The cranks of an exercise bike drive its flywheel by a ribbed belt. This is the large pulley. Datum: the crank axis at the bike's middle plane; distances run outward.

1. It seats against a steel flange, 96 mm across, whose inner face is at 47 mm. A 30 mm collar centres it. Four M8 screws on a 70 mm circle hold it, with their nuts on a steel ring of 94 mm outside and 46 mm inside diameter.
2. The belt is section J with six ribs at 2.34 mm, centred at 34.5 mm. It turns a 40 mm hub five times per crank turn.
3. Each belt span is preset to 700 N; crank torque reaches 190 N m.
4. A fixed cover lies at 23.1 mm. A sensor pocket at 80 mm radius reaches 32 mm.
5. Two magnets, 12 mm across and 8 mm thick, face that pocket, opposite each other.
6. No opening may admit a finger.
7. 40,000 a year.

Five to one on a 40 mm hub makes the pulley 200 mm across. At this volume I mould it in nylon with 30 % glass, grooves included.

The web is 3.5 mm thick and lies on the flange, while the belt runs about 11 mm to one side of it, so the belt's pull tips the rim. Twelve ribs, 8 mm high, tie the rim to a 12 mm high hoop round the steel ring. I estimate that the rim still gives 1.6 mm at full torque. It starts 2.4 mm from the cover, so samples must prove this.

Apart from its bore and screw holes the web is closed; its six panels are only sunk 1 mm. Two bosses at 80 mm radius hold the magnets and pass the sensor pocket by 3.5 mm. The magnets are glued in. Holes of 12 mm, the magnets' own size, would leave no play for scatter or glue, so they are 12.2 mm across, which leaves 0.1 mm all round.

The sprue enters on the face that meets the flange. Its scar is spot-faced into a recess 0.6 mm deep, so that it can't hold the pulley off its seat.

CAD program (FreeCAD, mm):

```python
"""Pulley."""

import math

import FreeCAD as App
import Part
from FreeCAD import Vector

REED_AT = -80
PULLEY_D = 200
BELT_Z = 34.5
RIBS = 6
RIB_PITCH = 2.34
GROOVE = (1.9, 0.5, 2)
WEB_Z = 43.5
FLANGE_Z = 47
PCD = 70
SENSOR_R = -REED_AT
SPOKE_H = 8
RIB_ZS = [BELT_Z + (k - (RIBS - 1) / 2) * RIB_PITCH for k in range(RIBS)]
ORIGIN, Z = Vector(0, 0, 0), Vector(0, 0, 1)


def turned(profile):
    """Revolves corners (diameter, z) about z."""
    points = [Vector(d / 2, 0, z) for d, z in profile]
    return Part.Face(Part.makePolygon(points + points[:1])).revolve(ORIGIN, Z, 360)


def grooves(d):
    mouth, root, depth = GROOVE
    return [c for z in RIB_ZS for c in ((d, z - mouth / 2), (d - 2 * depth, z - root / 2), (d - 2 * depth, z + root / 2), (d, z + mouth / 2))]


def recess(outline, radius, z, depth, taper):
    """A counterclockwise outline with rounded corners that narrows from z down."""
    points = [Vector(x, y, z) for x, y in outline]
    count = len(points)
    normals = []
    for i in range(count):
        side = points[(i + 1) % count] - points[i]
        normals.append(Vector(side.y, -side.x, 0).normalize())

    corners = []  # centre of the rounding, then the directions to its start, middle and end
    for i in range(count):
        n1, n2 = normals[i - 1], normals[i]
        centre = points[i] - (n1 + n2) * (radius / (1 + n1.dot(n2)))
        corners.append((centre, (n1, (n1 + n2).normalize(), n2)))

    low_radius = radius - depth * math.tan(math.radians(taper))
    top = [[c + n * radius for n in ns] for c, ns in corners]
    low = [[c + n * low_radius - Z * depth for n in ns] for c, ns in corners]

    faces = []
    for ring in (top, low):
        edges = []
        for i in range(count):
            edges.append(Part.makeLine(ring[i - 1][2], ring[i][0]))
            edges.append(Part.Arc(*ring[i]).toShape())
        faces.append(Part.Face(Part.Wire(edges)))
    for i, (centre, ns) in enumerate(corners):
        a, b, c, d = top[i - 1][2], top[i][0], low[i][0], low[i - 1][2]
        faces.append(Part.Face(Part.makePolygon([a, b, c, d, a])))
        faces.append(Part.makeLine(b, c).revolve(centre, Z, math.degrees(ns[0].getAngle(ns[2]))))
    return Part.makeSolid(Part.makeShell(faces))


COLLAR_D = 30
PULLEY_FROM = 25.5
SPOKES, HOOP = 12, (96, 2.1, 12)  # the ribs run from the rim into a hoop (bore, wall, height) round the backing ring
PULLEY_GATE, GATE_RECESS = (22, 0, FLANGE_Z), (9, 0.6)  # keeps the scar of the sprue off the flange

inner, pilot = PULLEY_D - 8, COLLAR_D + 0.1
body = turned([(pilot, FLANGE_Z), (pilot, WEB_Z), (inner - 0.4, WEB_Z), (inner, PULLEY_FROM), (PULLEY_D, PULLEY_FROM), *grooves(PULLEY_D), (PULLEY_D, FLANGE_Z)])
body = body.makeFillet(
    1,
    [e for e in body.Edges if isinstance(e.Curve, Part.Circle) and abs(e.Curve.Radius - (inner - 0.4) / 2) < 0.01],
)

bore, outside, top = HOOP[0], HOOP[0] + 2 * HOOP[1], WEB_Z - HOOP[2]
hoop = turned([(bore, WEB_Z), (bore + 0.3, top), (outside - 0.3, top), (outside, WEB_Z)])
draft = SPOKE_H * math.tan(math.radians(1))
spoke = Part.makeWedge(
    73 - 24, 0, -1.5, -1.5 + draft, 73 - 24 + draft,
    73 + 24, SPOKE_H, 1.5, 1.5 - draft, 73 + 24 - draft,
)
spoke = spoke.rotated(ORIGIN, Vector(1, 0, 0), -90).translated(Vector(0, 0, WEB_Z))
spokes = [spoke.rotated(ORIGIN, Z, (k + 0.5) * 360 / SPOKES) for k in range(SPOKES)]
body = body.multiFuse([hoop] + spokes).removeSplitter()

# panels, closed against fingers
panel = recess([(51, -12), (69, -20), (69, 20), (51, 12)], 5, FLANGE_Z, 1, 30)
for k in range(6):
    body = body.cut(panel.rotated(ORIGIN, Z, 60 * k))

bolt = Part.makeCylinder(8.3 / 2, FLANGE_Z - WEB_Z, Vector(PCD / 2, 0, WEB_Z))
for k in range(4):
    body = body.cut(bolt.rotated(ORIGIN, Z, 57 + 90 * k))

sensed = [Vector(x, 0, WEB_Z - SPOKE_H) for x in (SENSOR_R, -SENSOR_R)]
flare = SPOKE_H * math.tan(math.radians(0.75))
body = body.multiFuse([Part.makeCone(17 / 2, 17 / 2 + flare, SPOKE_H, p) for p in sensed]).removeSplitter()
for p in sensed:
    body = body.cut(Part.makeCylinder(12.2 / 2, SPOKE_H, p))  # leaves 0.1 for glue all round the 12 mm magnets

gate = Part.makeCylinder(GATE_RECESS[0] / 2, GATE_RECESS[1], Vector(*PULLEY_GATE) - Z * GATE_RECESS[1])
result = body.cut(gate).removeSplitter()
Part.show(result)
```
